Datum: the corner where an upright steel wall meets the chassis floor, on the centre line; x sideways, z up, depth measured forward from the wall.
- Leads dusty air from a slot in the floor to a hole in the wall.
- Slot: 50 wide (x ±25), from the wall to 20 ahead of it.
- Hole: 44 diameter at x −58, z 150.
- The wall is flat steel, 3 thick, and can be tapped M3.
- A blower on the same wall fills the space from x −3 at the hole's height.
- Flow: about 20 L/s, fast enough everywhere to keep grit moving.
- Slight suction, abrasive dust, some damp.
- 150 a year; cheap tooling.

Since the wall can be the fourth side, the duct is an open channel, which vacuum forms from ABS in one pull. The sheet is 3 mm thick.

The channel runs straight from slot to hole, leaning 21 degrees, with no bend for dirt to settle in. Inside it is 58 mm wide and 22 mm deep, which just covers the slot. At 20 L/s that gives 0.020 / (0.058 × 0.022) = 16 m/s, close to the 20 m/s in the slot itself. The upper end is a half circle about the hole, so there is no dead corner above it.

The sides have 3 degrees of draft, and the outer edge is rounded by 6 mm inside. A flange that reaches 17 mm beyond the channel's inside lies flat on the wall and holds four M3 screws. At the hole's height it ends at x −9, clear of the blower. The foot is trimmed level, 0.2 mm above the floor.

The part in build123d (millimetres):

```python
"""Suction duct."""

import math
from build123d import *

SIDES = (-1, 1)
WALL = 3  # the thickness of the sheet
DRAFT = 3
CHASSIS_Z, CHASSIS_T = 100, 5
FLOOR = CHASSIS_Z + CHASSIS_T  # the top of the chassis
DUCT = (58, 22)
DUCT_FLANGE = 17
PORTS_Z = 255
INLET_X = -58
DOWN = (Align.CENTER, Align.CENTER, Align.MAX)


def slab(z0, z1, y0=-500, y1=500):
    return Solid.make_box(1000, y1 - y0, z1 - z0, Plane((-500, y0, z0)))


def each(places, local):
    return [place * one for place in places for one in local]


def sunk(places, depth):
    return each(places, [Pos(0, 0, -depth)])


def holes(places, d, depth=12, over=0.0):
    """Holes from each place down its z, in the part that is being built."""
    with Locations(*sunk(places, -over)):
        Cylinder(d / 2, depth + over, align=DOWN, mode=Mode.SUBTRACT)


DUCT_LEAN, DUCT_L = math.degrees(math.atan2(-INLET_X, PORTS_Z - FLOOR)), math.hypot(INLET_X, PORTS_Z - FLOOR)
DUCT_HOLES = [Rot(0, 0, DUCT_LEAN) * Pos(s * (DUCT[0] / 2 + DUCT_FLANGE - 7), along, WALL) for s in SIDES for along in (30, DUCT_L - 15)]


def duct_section(half):
    """Seen from the front; x across, y up from the chassis. It leans to the inlet, and runs on below the chassis."""
    with BuildSketch(mode=Mode.PRIVATE) as section, Locations(Rot(0, 0, DUCT_LEAN) * Pos(0, DUCT_L / 2 - 10)):
        SlotCenterToCenter(DUCT_L + 20, 2 * half, rotation=90)
    return section.sketch


def duct_form(inset=0.0):
    """The way of the air from the throat to the inlet; the bulkhead is its fourth wall."""
    with BuildPart() as form:
        extrude(duct_section(DUCT[0] / 2 - inset), amount=DUCT[1] - inset, taper=DRAFT)
        fillet(form.edges().group_by(Axis.Z)[-1], 6 - inset)
    return form.part


def duct_outline():
    with BuildSketch(mode=Mode.PRIVATE) as outline:
        add(duct_section(DUCT[0] / 2 + DUCT_FLANGE))
        split(bisect_by=Plane.XZ.offset(-0.2), keep=Keep.BOTTOM)
    return outline.sketch


with BuildPart() as duct:
    add(duct_form(-WALL) & slab(0, 100, y0=0.2))
    extrude(duct_outline(), amount=WALL, dir=(0, 0, 1))
    add(duct_form(), mode=Mode.SUBTRACT)
    holes(DUCT_HOLES, 3.4, WALL)

result = duct.part
```
